In a shear, each of two cylinder rods drives the blade beam through a cross pin of 99.96 mm diameter, and a block at each end of the pin passes the force into a steel window 140 mm high and 60 mm deep, with corner radii of 12 mm. The pin lies in the window's middle; the left windows are 140 mm wide, while the right ones are 146 mm, because the pin must slide about 2 mm sideways under grease when the beam's tilt changes. One pin carries up to 825 kN, shared by its two blocks, the rod's eye stays 4 mm clear of the window's inner face, and grease leaves the pin through holes at its top and bottom, at the window's mid-depth. The same block should fit all four places, 240 a year.

Each block carries 412 kN and on the right it must also slide, slowly and under load. Steel on steel would seize there, so I choose aluminium bronze CuAl10, milled from plate.

The block is 139.9 mm square and 59.6 mm thick. That leaves 0.1 mm of play in the window's height and 3 mm to each side in the wide windows. Its 14 mm corners clear the window's 12 mm ones. The flat sliding face then carries 412,500 / (112 × 59.6) = 62 MPa, and the bore about 76 MPa.

The bore is 99.92 mm, 0.04 mm under the pin. The block stays tight on the pin, and all sliding happens on the flat faces. Chamfers of 2.5 mm at both ends of the bore lead the pin in.

A 6 mm hole runs from top to bottom at mid-thickness. It meets the pin's outlets and brings grease to both loaded faces.

The model, in CadQuery:

```python
"""Pin block. It lies flat: the bore runs along z, and y points up in the window."""

import cadquery as cq

PIN_D = 100
PIN_DEEP = 60
SLIDE_BLOCK = 140
BLOCK_EDGE = 2.5

BLOCK_T = PIN_DEEP - 0.4
BLOCK_BORE = PIN_D - 0.08

slide = (
    cq.Workplane("XY")
    .rect(SLIDE_BLOCK - 0.1, SLIDE_BLOCK - 0.1)
    .extrude(BLOCK_T)
    .edges("|Z")
    .fillet(14)
    .faces(">Z")
    .workplane()
    .hole(BLOCK_BORE)
    .edges(cq.selectors.RadiusNthSelector(-1))
    .chamfer(BLOCK_EDGE)
)

# grease for the sliding faces
grease = (
    cq.Workplane("XZ", origin=(0, 0, BLOCK_T / 2))
    .circle(6 / 2)
    .extrude(SLIDE_BLOCK / 2, both=True)
)

result = slide.cut(grease)
```
